A small motor swings the thumb of a prosthetic hand through a worm. Design the wheel. Origin on the thumb's shaft.

- Worm: steel, single start, right-hand, module 0.8, 20° pressure angle, 10 mm pitch diameter, its axis 19.4 mm from the shaft's and square to it. One turn of the worm must swing the thumb 10°.
- Swing: 23° to each side of the middle.
- The shaft is 8.5 mm. A bought slipping ring, 8.5 x 10 x 5 mm, lies between it and the wheel, and gives way at 2 N m.
- A fixed pin, 2.5 mm in diameter, stands 8 mm from the shaft's axis, a quarter turn from the worm, and reaches 3.95 mm into the wheel's width. It must end the swing both ways.
- Width available: 6.05 mm.
- It stands for long periods under load, greased.
- 300 a year.

10° a turn with one start means a 36-tooth wheel. The thumb swings only 46°, so I keep nine teeth, which leaves two beyond the worm's centre line at each end of the swing, and drop the rest of the rim.

At 2 N m a tooth sees 2 / 0.0144 = 139 N. Plain helical teeth would touch the worm at a point, so these are throated to its curve and bear along a line. The width is 6 mm, nearly all there is. Phosphor bronze runs well on a steel worm; the root stress is about 139 / (6 x 0.8 x 0.38) = 76 MPa.

A lobe beside the teeth has an arc slot 2.6 mm wide at 8 mm radius. Its ends meet the pin 23° either way, so the wheel carries its own stops. The bore is 10 mm, for the ring.

The blank is milled and the teeth hobbed, then throated with a form wheel.

The part in CadQuery (millimetres):

```python
"""Worm wheel. Its teeth are throated, so that they bear on the worm along a line."""

import math
import cadquery as cq

DOWEL_D = 2.5
BACKLASH = 0.04
SWING_RANGE = (-15, 31)
WORM_MODULE = 0.8
WHEEL_TEETH = 36
WHEEL_SPAN = 45
WORM_PITCH_D = 10
WHEEL_X = (8, 14)
WORM_AT = (sum(WHEEL_X) / 2, -(WORM_MODULE * WHEEL_TEETH + WORM_PITCH_D) / 2)
WORM_LEAD_ANGLE = math.degrees(math.atan(WORM_MODULE / WORM_PITCH_D))  # under 5: it locks itself
CARRIER_HEAD_D = 13
SWING_PIN_R = 8
SWING_CLUTCH = (8.5, 10, 5)  # tolerance ring: shaft, bore, width
WHEEL_THROAT, WHEEL_RELIEF = 0.5, (0.03, 0.05, 0.11, 0.17)  # off each flank, from root to tip


def polar(radius, angle, about=(0, 0)):
    return (about[0] + radius * math.cos(math.radians(angle)), about[1] + radius * math.sin(math.radians(angle)))


def heading(a, b):
    return math.degrees(math.atan2(b[1] - a[1], b[0] - a[0]))


def wrap(*circles):
    """The outline that runs anticlockwise round circles (x, y, r); an r of 0 is a corner."""
    runs = []
    for a, b in zip(circles, circles[1:] + circles[:1]):
        side = heading(a, b) - math.degrees(math.acos((a[2] - b[2]) / math.dist(a[:2], b[:2])))
        runs.append((polar(a[2], side, a), polar(b[2], side, b), side))
    path = cq.Workplane("XY").moveTo(*runs[-1][1])
    for k, circle in enumerate(circles):
        before, (leave, end, after) = runs[k - 1][2], runs[k]
        if circle[2]:
            sweep = (after - before) % 360
            path = path.threePointArc(polar(circle[2], before + sweep / 2, circle), leave)
        path = path.lineTo(*end)
    return path.close()


def steps(start, end, count):
    return [start + (end - start) * k / count for k in range(count + 1)]


def arc_slot(radius, first, last, width):
    r, middle = width / 2, (first + last) / 2
    return (
        cq.Workplane("XY")
        .moveTo(*polar(radius + r, first))
        .threePointArc(polar(radius + r, middle), polar(radius + r, last))
        .threePointArc(polar(r, last + 90, polar(radius, last)), polar(radius - r, last))
        .threePointArc(polar(radius - r, middle), polar(radius - r, first))
        .threePointArc(polar(r, first - 90, polar(radius, first)), polar(radius + r, first))
        .close()
    )


def flank(module, teeth, shift):
    """Radius and half the tooth's angle, from the root to the tip of a 20 degree involute."""
    pitch_r, pressure = module * teeth / 2, math.radians(20)
    base_r, root_r, tip_r = pitch_r * math.cos(pressure), pitch_r + module * (shift - 1.25), pitch_r + module * (shift + 1)
    at_base = (module * (math.pi / 2 + 2 * shift * math.tan(pressure)) - BACKLASH) / (2 * pitch_r) + math.tan(pressure) - pressure
    rolls = [(r, math.acos(min(base_r / r, 1))) for r in steps(root_r, tip_r, 6)]
    return [(r, math.degrees(at_base - math.tan(roll) + roll)) for r, roll in rolls]


def gear(module, teeth, shift=0, first=0):
    """A spur gear's outline, with a tooth at the angle first."""
    side = flank(module, teeth, shift)
    path = cq.Workplane("XY").moveTo(*polar(side[0][0], first - side[0][1]))
    for k in range(teeth):
        middle = first + 360 * k / teeth
        rise, fall = ([polar(r, middle + way * half) for r, half in side] for way in (-1, 1))
        next_root = polar(side[0][0], middle + 360 / teeth - side[0][1])
        path = (
            path.spline(rise[1:], includeCurrent=True)
            .lineTo(*fall[-1])
            .spline(fall[-2::-1], includeCurrent=True)
            .lineTo(*next_root)
        )
    return path.close()


SWING_HALF = (SWING_RANGE[1] - SWING_RANGE[0]) / 2


def wheel_blank(depth):
    """Nine teeth of the wheel, the outer flanks sloped, and a lobe whose slot ends the swing on a pin: the motor finds its zero there."""
    root_r, tip_r = WORM_MODULE * (WHEEL_TEETH / 2 - 1.25) - 0.2, WORM_MODULE * (WHEEL_TEETH / 2 + 1) + WHEEL_THROAT
    roots, tips = ([polar(r, way * (WHEEL_SPAN - short)) for way in (-1, 1)] for r, short in ((root_r, 1), (tip_r + 1, 6)))
    rim = cq.Workplane("XY").polyline([(0, 0), roots[0], tips[0], (30, 0), tips[1], roots[1]]).close()
    web = wrap((0, 0, CARRIER_HEAD_D / 2), *[(*at, 0) for at in roots], *[(*polar(SWING_PIN_R, 90 + way * SWING_HALF), 2.9) for way in (0, 1)])
    slot = arc_slot(SWING_PIN_R, 90 - SWING_HALF, 90 + SWING_HALF, DOWEL_D + 0.1)
    return (
        rim.extrude(depth, both=True)
        .union(web.extrude(depth, both=True))
        .cut(slot.extrude(depth, both=True))
    )


WORM_LEAD = math.pi * WORM_MODULE
WHEEL_GAPS = steps(-WHEEL_SPAN, WHEEL_SPAN, round(WHEEL_SPAN * WHEEL_TEETH / 180))[1:-1]


def throat_profile():
    """A gap between two of the wheel's teeth, and their tips: radius from the worm's axis, and z along it."""
    flanks = [polar(r, 180 / WHEEL_TEETH - half) for r, half in flank(WORM_MODULE, WHEEL_TEETH, 0)[::2]]
    side = [(-WORM_AT[1] - x, z + relief) for (x, z), relief in zip(flanks, WHEEL_RELIEF)]
    side.append((side[-1][0], 0.75 * WORM_LEAD))
    return [(r, -z) for r, z in side[::-1]] + side


width, profile = WHEEL_X[1] - WHEEL_X[0], throat_profile()
twist = math.degrees(width * math.tan(math.radians(WORM_LEAD_ANGLE)) / (WORM_MODULE * WHEEL_TEETH / 2))
teeth = gear(WORM_MODULE, WHEEL_TEETH, WHEEL_THROAT / WORM_MODULE, -twist / 2)
throat = (
    cq.Workplane("XY")
    .polyline([(0, profile[0][1]), *profile, (0, profile[-1][1])])
    .close()
    .revolve(360, (0, 0), (0, 1))
    .rotate((0, 0, 0), (1, 0, 0), -WORM_LEAD_ANGLE)
    .translate((-WORM_AT[1], 0, 0))
)

wheel = teeth.twistExtrude(width, twist).translate((0, 0, -width / 2)).intersect(wheel_blank(width))
for gap in WHEEL_GAPS:
    wheel = wheel.cut(throat.rotate((0, 0, 0), (0, 0, 1), gap))
wheel = wheel.cut(cq.Workplane("XY").circle(SWING_CLUTCH[1] / 2).extrude(width, both=True))

result = wheel
```
